Behind the girder of a welded portal, a drag chain rolls back and forth with the cutting head's slide. Its lower run needs a floor. Take x from the girder's rear face outward, and y from the tip of the chain's fixed end.

1. The chain is 95 mm wide, with its middle at x = 58. Its bend touches down between y = -187 and -57.
2. The fixed end has two M6 holes, 62 mm apart across the chain, at y = -25.
3. A cable bracket with a 66 x 40 mm foot stands at y = 140 to 180.
4. One more bundle is tied at the outer edge, at y = 70.
5. A fitter may lean on the outer edge with 200 N.
6. It is painted with the portal; 120 a year.

A flat plate welded along one edge to the girder is enough. It is 6 mm S235, laser cut with its holes, and needs no fold.

It is 116 mm wide, so it passes the chain's outer side by 10.5 mm. Its length of 432 mm runs from y = -252 to 180. That is 65 mm beyond the bend's last contact at one end and flush with the cable bracket at the other.

A hand on a corner loads only about 100 mm of the length. That gives 200 x 116 / 600 = 39 MPa at the weld, and S235 yields at 235 MPa. The plate gives about 0.3 mm there.

Two 6.6 mm holes take the chain's screws. A 7 mm hole with 6 mm of metal to the edge takes the cable tie.

The model, in FreeCAD:

```python
"""Cross chain tray.

x = 0 on the chain's middle and runs toward the girder, whose face is at x = 58.
y = 0 lies 122 before the tip of the chain's fixed end; z = 0 is the plate's underside.
So the brief's x is 58 - x here, and its y is y - 122.
"""

import FreeCAD as App
import Part
from FreeCAD import Vector

CLEAR = {3: 3.4, 4: 4.5, 5: 5.5, 6: 6.6, 8: 9, 10: 11, 12: 13.5, 16: 17.5}  # ISO 273 medium
LASH_D, LASH_WEB = 7, 6  # a hole for a cable tie, and the metal that the tie goes round
CHAIN_END = 50
CHAIN_HOLES = 62
GIRDER_X = 7960
GIRDER_W = 300
CROSS_TRAVEL = 130
CROSS_CHAIN_X = 7752
CROSS_CHAIN_Y = -115
CROSS_CHAIN_RUN = 122
TRAY_T = 6
TRAY_LEAD = 180
TRAY_LASH_Y = 77


def both(size):
    """The two ends of a size that lies about zero."""
    return (-size / 2, size / 2)


TRAY_LASH = Vector(CROSS_CHAIN_X + GIRDER_W / 2 - GIRDER_X, TRAY_LASH_Y - CROSS_CHAIN_Y, 0)  # on the outer edge, where the extra bundle is tied
CROSS_CHAIN_HOLES = [Vector(x, CROSS_CHAIN_RUN - CHAIN_END / 2, 0) for x in both(CHAIN_HOLES)]

wall = GIRDER_X - GIRDER_W / 2 - CROSS_CHAIN_X
tray = Part.makeBox(2 * wall, CROSS_TRAVEL + CROSS_CHAIN_RUN + TRAY_LEAD, TRAY_T, Vector(-wall, -CROSS_TRAVEL, 0))
holes = [Part.makeCylinder(CLEAR[6] / 2, TRAY_T, p) for p in CROSS_CHAIN_HOLES]
holes.append(Part.makeCylinder(LASH_D / 2, TRAY_T, TRAY_LASH + Vector(LASH_WEB + LASH_D / 2, 0, 0)))

result = tray.cut(holes)
Part.show(result)
```
